Two of these carry the load of a triple pulley block from its axle up to the crosshead that holds the hook, one on each side of the frame.

All heights are from the axle's centre, on one straight line:
- crosshead trunnion, 8 mm, 81 mm up; it rocks in the strap
- M6 tie bolt, 58 mm up
- axle, 11.9 mm; on one side its ribbed neck, 12.3 mm, is pressed in and must hold
- M6 tie bolt, 50 mm down

The inner face lies flat on a frame plate. At the trunnion the strap sits between the crosshead's end and a nut shoulder, 4.4 mm apart, and must stay free of both. Each strap carries 910 N and must not yield at 1,820 N. Both sides are to be the same piece, so that is 20,000 a year. It works outdoors.

With four holes in line and a straight pull between them, a flat bar is enough. It is S355 sheet, 2.66 mm thick and 23 mm wide, which leaves 1.7 mm of the 4.4 mm at the trunnion as clearance.

The weakest section is beside the axle hole: 1,820 / ((23 − 12.2) × 2.66) = 63 MPa. The trunnion bears with 1,820 / (8 × 2.66) = 86 MPa, which is moderate for a joint that rocks.

The axle hole is 12.2 mm. It is loose on the 11.9 mm shaft and 0.1 mm tight on the ribbed neck, so one blank serves both sides. The bolt holes are 6.4 mm and the trunnion hole 8.4 mm.

One press stroke cuts outline and holes together, which keeps the holes of both straps in line. The arched ends leave at least 4.1 mm outside the last hole, about one and a half thicknesses, so the punch doesn't bulge the edge.

CAD program (FreeCAD, mm):

```python
"""Strap."""

import FreeCAD as App
import Part
from FreeCAD import Vector

TRUNNION_UP, TOP_BOLT_UP, BOTTOM_BOLT_DOWN = 81, 58, 50
STRAP_T = 2.66
STRAP_W = 23
STRAP_CORNERS = [(0, -58.5, 35), (STRAP_W / 2, -55.5, 1.5), (STRAP_W / 2, 89.5, 1.5), (0, 92.5, 35)]
BOLT_HOLE, AXLE_HOLE, TRUNNION_HOLE = 6.4, 12.2, 8.4
FRAME_HOLES = [(TOP_BOLT_UP, BOLT_HOLE), (0, AXLE_HOLE), (-BOTTOM_BOLT_DOWN, BOLT_HOLE)]
STRAP_HOLES = [(TRUNNION_UP, TRUNNION_HOLE), *FRAME_HOLES]


def both_halves(corners):
    return corners + [(-x, y, r) for x, y, r in corners[::-1] if x]


corners = both_halves(STRAP_CORNERS)
holes = STRAP_HOLES
thickness = STRAP_T

points = [Vector(x, y, -thickness / 2) for x, y, _ in corners]
outline = Part.makePolygon(points + points[:1])
piece = Part.Face(outline).extrude(Vector(0, 0, thickness))
for x, y, r in corners:
    edges = [e for e in piece.Edges if e.CenterOfMass.distanceToPoint(Vector(x, y, 0)) < 1e-4]
    piece = piece.makeFillet(r, edges)
for y, d in holes:
    piece = piece.cut(Part.makeCylinder(d / 2, thickness + 2, Vector(0, y, -thickness / 2 - 1)))

result = piece
Part.show(result)
```
